Two of these brace the back of a 915 mm column against its base plate, because robot arms on the column's front tip it forwards with about 50 N·m, or 370 N·m when the drive jams one against an obstacle, shared by the pair. Measured from the corner where column and base meet at a right angle, M5 screws arrive through the column at 50, 160 and 270 mm up, reaching 12 mm past its face, and through the base at 20 and 66 mm back, reaching 11.5 mm past its face; the base plate ends 89 mm behind the column. The parts stand in clean, dry air, and 400 are needed a year.

In a jam each piece carries 185 N·m. Taken alone, the top screw, 270 mm up, then sees about 690 N, and the foot screw 66 mm back about 2.8 kN, which an M5 thread holds. Stiffness and room for threads decide the shape.

A solid wedge of 6061-T6 does both. It is 295 mm high, to take in the top screw, and its 82 mm foot stays on the base. The sloping edge runs from 21 mm wide at the top to 26 mm high at the toe, so the depth grows towards the base, as the moment does.

It is 16 mm thick, which leaves 5.5 mm of metal on each side of an M5 thread. The threads are 13 and 13.5 mm deep, just past the screws' ends.

The wedge also suits the blank: pieces are sawn head to toe from wide flat bar, then milled all round, so the two mounting edges come out square. The holes are tapped in a jig.

The part in FreeCAD (millimetres):

```python
"""Gusset. The corner where column and base meet is at y = -46, z = 10; +z points up and +y to the column's front."""

import FreeCAD as App
import Part
from FreeCAD import Vector

DOWN = Vector(0, 0, -1)
FRONT = Vector(0, 1, 0)
PITCH = {2: 0.4, 3: 0.5, 4: 0.7, 5: 0.8, 6: 1, 8: 1.25, 12: 1}  # coarse, but for M12 x 1
BASE_T = 10
GUSSET_T = 16
GUSSET_H = 295
GUSSET_FOOT = 82
GUSSET_TOP = 21
GUSSET_TOE = 26
GUSSET_FOOT_YS, GUSSET_ZS = (-66, -112), (60, 170, 280)
COLUMN_BACK = -46


def holes(shape, points, out, steps):
    """A hole at each point of the face that looks along out; steps are (diameter, depth) from its mouth."""
    for point in points:
        for d, depth in steps:
            shape = shape.cut(Part.makeCylinder(d / 2, depth, Vector(*point), out * -1))
    return shape


def tap(shape, points, out, m, depth):
    """Blind tapped holes, drilled three pitches deeper than their thread."""
    core = m - PITCH[m]
    return holes(shape, points, out, [(m, depth), (core, depth + 3 * PITCH[m])])


top, toe = BASE_T + GUSSET_H, COLUMN_BACK - GUSSET_FOOT
side = [(COLUMN_BACK, BASE_T), (COLUMN_BACK, top), (COLUMN_BACK - GUSSET_TOP, top), (toe, BASE_T + GUSSET_TOE), (toe, BASE_T)]
profile = Part.makePolygon([Vector(-GUSSET_T / 2, y, z) for y, z in side + side[:1]])
part = Part.Face(profile).extrude(Vector(GUSSET_T, 0, 0))
part = tap(part, [(0, y, BASE_T) for y in GUSSET_FOOT_YS], DOWN, 5, 13)
part = tap(part, [(0, COLUMN_BACK, z) for z in GUSSET_ZS], FRONT, 5, 13.5)

result = part
Part.show(result)
```
